A walk-behind glass lifter carries its boom on a post that rises from the chassis floor. Design this post. The datum is the boom's pivot axis, which runs across the machine.

- The floor plate's top is 1,130 mm below the datum. The post's foot is centred 345 mm ahead of it.
- A cap of 170 × 90 × 6 mm is welded on the post's top, and a 20 mm hole in the floor plate drains the post at its foot.
- A pivot sleeve of 64 mm outside diameter crosses the post at the datum and is welded in.
- The boom's fork is 120 mm wide inside. The boom's underside sweeps round the pivot at a radius of 110 mm.
- A 30 mm tie bar for counterweights crosses 235 mm ahead and 800 mm below.
- An equipment box hangs on each side by four M8 screws: 94 and 184 mm ahead at 455 mm below, 28 and 118 mm ahead at 240 mm below.
- The boom pulls upward with up to 50 kN.
- Outdoor site use; 150 a year.

The foot lies 345 mm ahead over a height of 1,130 mm, so the post leans 17 degrees. A closed section suits a pull that also bends it: 180 × 100 × 10 hollow section in S355, sawn to length with a 17 degree mitre at the foot.

Taking the 50 kN as fully upright, its part across the post is 14.6 kN. Over 1.18 m that gives 17 kNm at the foot, or about 80 MPa on a modulus of 214 cm³.

The 100 mm width leaves 10 mm to each fork wall. The tube ends 50 mm above the pivot, so its upper corners lie at 103 mm radius and the cap's at 102 mm, inside the boom's 110 mm sweep.

The holes are drilled in a jig: 64.2 mm for the sleeve, 30.75 mm for the tie bar, and M8 threads cut straight into the 10 mm walls, which saves nuts inside a closed tube. A hole of the sleeve's own 64 mm would leave no play to slide it through both walls, so the hole is 0.2 mm larger.

CAD program (build123d, mm):

```python
"""Mast.

The origin lies on the boom's pivot axis, in the middle of the post. z runs up along the leaning post, and x ahead, square to it.
PIVOT, TIE_BARS and BOX_MOUNTS are places on the upright machine: x forward from the front axle, z up from the floor.
"""

import math
from build123d import *

FLOOR_T = 45
SIDE_BOTTOM = 130
FLOOR_TOP = SIDE_BOTTOM + FLOOR_T
PIVOT = (-1370, 1305)
MAST_LEAN = 17
MAST_DEEP, MAST_WIDE, MAST_WALL = 180, 100, 10
MAST_ABOVE = 50
SLEEVE_D = 64
TIE_BARS = [(-1458, 505), (-1135, 505)]
TIE_BAR_HOLE = 30.75
BOX_MOUNT_Z, BOX_MOUNT_X = (850, 1065), 45


def sin(a):
    return math.sin(math.radians(a))


def cos(a):
    return math.cos(math.radians(a))


def polar(r, a, about=(0, 0)):
    return about[0] + r * cos(a), about[1] + r * sin(a)


def heading(a, b):
    return math.degrees(math.atan2(b[1] - a[1], b[0] - a[0]))


def mast_x(z, ahead=0):
    """Where a line that runs with the mast, so far ahead of its axis, is at height z."""
    return PIVOT[0] + ((PIVOT[1] - z) * sin(MAST_LEAN) + ahead) / cos(MAST_LEAN)


MAST_FOOT = (PIVOT[1] - FLOOR_TOP) / cos(MAST_LEAN)  # along its axis, below the pivot
BOX_MOUNTS = [(mast_x(z) + s * BOX_MOUNT_X, z) for z in BOX_MOUNT_Z for s in (-1, 1)]


def to_y(x, y, z, way=1):
    return Pos(x, y, z) * Rot(-90 * way, 0, 0)


def outline(*corners):
    """A polygon; a corner (x, y, r) is rounded."""
    runs = []
    for k, corner in enumerate(corners):
        p, a, b = (Vector(*q[:2]) for q in (corner, corners[k - 1], corners[(k + 1) % len(corners)]))
        if len(corner) == 2:
            runs.append([p])
            continue
        u, v = (a - p).normalized(), (b - p).normalized()
        half, r = u.get_angle(v) / 2, corner[2]
        runs.append([p + u * r * cos(half) / sin(half), p + (u + v).normalized() * (r / sin(half) - r), p + v * r * cos(half) / sin(half)])
    return closed(runs)


def closed(runs):
    """A face from corners (one point) and arcs (three points), joined by straights."""
    edges = []
    for run, following in zip(runs, runs[1:] + runs[:1]):
        run, following = [Vector(p) for p in run], Vector(following[0])
        if len(run) == 3:
            edges.append(Edge.make_three_point_arc(*run))
        if (run[-1] - following).length > 1e-6:
            edges.append(Edge.make_line(run[-1], following))
    face = Face(Wire(edges))
    return face if face.normal_at().Z > 0 else -face


def panel(w, h, r=0, about=(0, 0)):
    return outline(*[(about[0] + i * w / 2, about[1] + j * h / 2, r)[:3 if r else 2] for i, j in ((-1, -1), (1, -1), (1, 1), (-1, 1))])


def tube_section(w, h, wall):
    """A hollow section to EN 10219."""
    return Face(panel(w, h, 2 * wall).outer_wire(), [panel(w - 2 * wall, h - 2 * wall, wall).outer_wire()])


def holes(d, places):
    """Through holes; a tapped one is drawn at its thread's diameter."""
    with Locations(*places):
        Hole(d / 2)


def on_mast(x, z):
    return polar(math.dist(PIVOT, (x, z)), heading(PIVOT, (x, z)) - MAST_LEAN)


with BuildPart() as tube:
    extrude(Plane.XY.offset(MAST_ABOVE) * tube_section(MAST_DEEP, MAST_WIDE, MAST_WALL), amount=-MAST_ABOVE - MAST_FOOT - MAST_DEEP)
    split(bisect_by=Plane((0, 0, -MAST_FOOT), z_dir=(sin(MAST_LEAN), 0, cos(MAST_LEAN))))
    holes(SLEEVE_D + 0.2, [to_y(0, 0, 0)])  # the sleeve slides through both walls
    holes(TIE_BAR_HOLE, [to_y(x, 0, z) for x, z in [on_mast(*TIE_BARS[1])]])
    holes(8, [to_y(x, 0, z) for x, z in (on_mast(*p) for p in BOX_MOUNTS)])

result = tube.part
```
